This gear takes the torque of a track motor in a duct washing robot to the track's axle, inside a greased and sealed case; 200 are needed a year. Measured from the motor's mounting face, the shaft is 8 mm thick and 22 long, with a flat over its last 16 that leaves 7 mm, and the mating gear (module 1, 34 teeth, 20 degrees) lies from 8.2 to 14.8 on an axis 27 mm away. A 17 x 26 x 5 bearing, already pressed into the case, must slide on from 18.1 to 23.1 and keep the tooth load off the motor's shaft; the room ends at 7.6 and 24.2, the speed is 60 rpm, and the torque is 5 N m, with peaks of 7.

A 27 mm centre distance with a 34-tooth module 1 wheel leaves 20 teeth. At 7 N m they push with 700 N, and over the wheel's 6.6 mm that bends the tooth root with about 330 MPa. I therefore choose 42CrMo4, turned, hobbed, hardened and ground.

The teeth are 7 mm wide, so they cover the wheel's whole face. Behind them a 16.99 mm hub carries the bearing with a sliding fit. It is thinner than the 17.5 mm root circle, so the hob runs out freely over it.

The bearing sits beyond the teeth, so it cannot keep the whole tooth load off the motor's shaft. At 7 N m the load is 700 / cos 20° = 745 N, 11.5 mm from the mounting face. With the shaft held at that face, the bearing at 20.6 mm takes about 415 N, and the shaft is left with about 330 N. Only 0.5 mm of room lies ahead of the teeth, so no second bearing fits there, and within this brief the need stays missed. The lead engineer must therefore choose between two ways before the gear is made. One is a motor whose shaft may carry at least 330 N of radial load at mid-length, and more if the bearing has play; it leaves the gear as it is, and the load on the shaft. The other is room from 3.6 mm on, for a 12 x 18 x 4 bearing in the wall between motor and teeth; the gear then grows a nose for it, and bearings on both sides of the teeth take the load.

A broached D hole carries the torque. Its edge pressure at 7 N m is about 230 MPa. An M4 set screw on the flat only takes up play. It is 5 mm long, so it ends 0.5 mm below the hub's surface and the bearing slides over it. The whole gear is 15 mm long, which brings the hub's end level with the bearing's far face. Each tooth is thinned by 0.08 mm for backlash.

CAD program (CadQuery, mm):

```python
"""Drive pinion; z = 0 is its toothed end, 8.1 mm from the motor's mounting face, and Z points away from the motor."""

import math
import cadquery as cq

LEAD_IN = 0.4
JOURNAL_SLIP = 0.01
TRACK_SHAFT = 8  # shaft diameter
TRACK_FLAT = 7  # shaft thickness at the flat
MODULE, BACKLASH = 1, 0.08
PINION_TEETH = 20
SHAFT_D, SHAFT_FLAT = TRACK_SHAFT, TRACK_FLAT  # the motor's shaft section
SHAFT_FIT, BROACH_PILOT = 0.03, 5.9  # the D hole that fits it, and the hole that the broach starts from
PINION_W = 7
PINION_HUB = 17
PINION_L = 15
PINION_SCREW_Z = 9.4
PINION_JOURNAL = PINION_HUB - JOURNAL_SLIP


def polar(r, angle):
    return r * math.cos(math.radians(angle)), r * math.sin(math.radians(angle))


def tooth_gap(teeth, width):
    """A gap, centred on X, of a 20 degree involute gear."""
    pitch_r = MODULE * teeth / 2
    base, root, tip = pitch_r * math.cos(math.radians(20)), pitch_r - 1.25 * MODULE, pitch_r + MODULE + 0.1

    def flank(r, side):
        involute = [math.tan(a) - a for a in (math.acos(min(base / r, 1)), math.radians(20))]
        return polar(r, side * math.degrees(math.pi / 2 / teeth + BACKLASH / 2 / pitch_r + involute[0] - involute[1]))

    return (
        cq.Workplane("XY")
        .moveTo(*flank(root, -1))
        .lineTo(*flank(base, -1))
        .threePointArc(flank(pitch_r, -1), flank(tip, -1))
        .lineTo(tip + MODULE, 0)
        .lineTo(*flank(tip, 1))
        .threePointArc(flank(pitch_r, 1), flank(base, 1))
        .lineTo(*flank(root, 1))
        .close()
        .extrude(width)
    )


def shaft_hole(length):
    """The D hole that takes a gear motor's torque."""
    r = (SHAFT_D + SHAFT_FIT) / 2
    flat = SHAFT_FLAT + SHAFT_FIT / 2 - SHAFT_D / 2
    y = math.sqrt(r**2 - flat**2)
    return cq.Workplane("XY").moveTo(flat, y).threePointArc((-r, 0), (flat, -y)).close().extrude(length)


teeth = PINION_TEETH
width = PINION_W
length = PINION_L
hub = PINION_JOURNAL
screw_z = PINION_SCREW_Z

lead = 0.3
tip_r = MODULE * (teeth + 2) / 2
outside = [
    (tip_r - lead, 0),
    (tip_r, lead),
    (tip_r, width - lead),
    (tip_r - lead, width),
    (hub / 2, width),
    (hub / 2, length - lead),
    (hub / 2 - lead, length),
]

# The pilot of a D hole, with a lead-in at each end.
mouth = SHAFT_D / 2 + LEAD_IN
cone = mouth - BROACH_PILOT / 2
inside = [(mouth, length), (BROACH_PILOT / 2, length - cone), (BROACH_PILOT / 2, cone), (mouth, 0)]

gear = (
    cq.Workplane("XZ")
    .polyline(outside + inside)
    .close()
    .revolve(360, (0, 0, 0), (0, 1, 0))
    .cut(shaft_hole(length))
)

gap = tooth_gap(teeth, width)
for i in range(teeth):
    gear = gear.cut(gap.rotate((0, 0, 0), (0, 0, 1), (i + 0.5) * 360 / teeth))

screw_hole = cq.Workplane("YZ", origin=(0, 0, screw_z)).circle(4 / 2).extrude(hub / 2)

result = gear.cut(screw_hole)
```
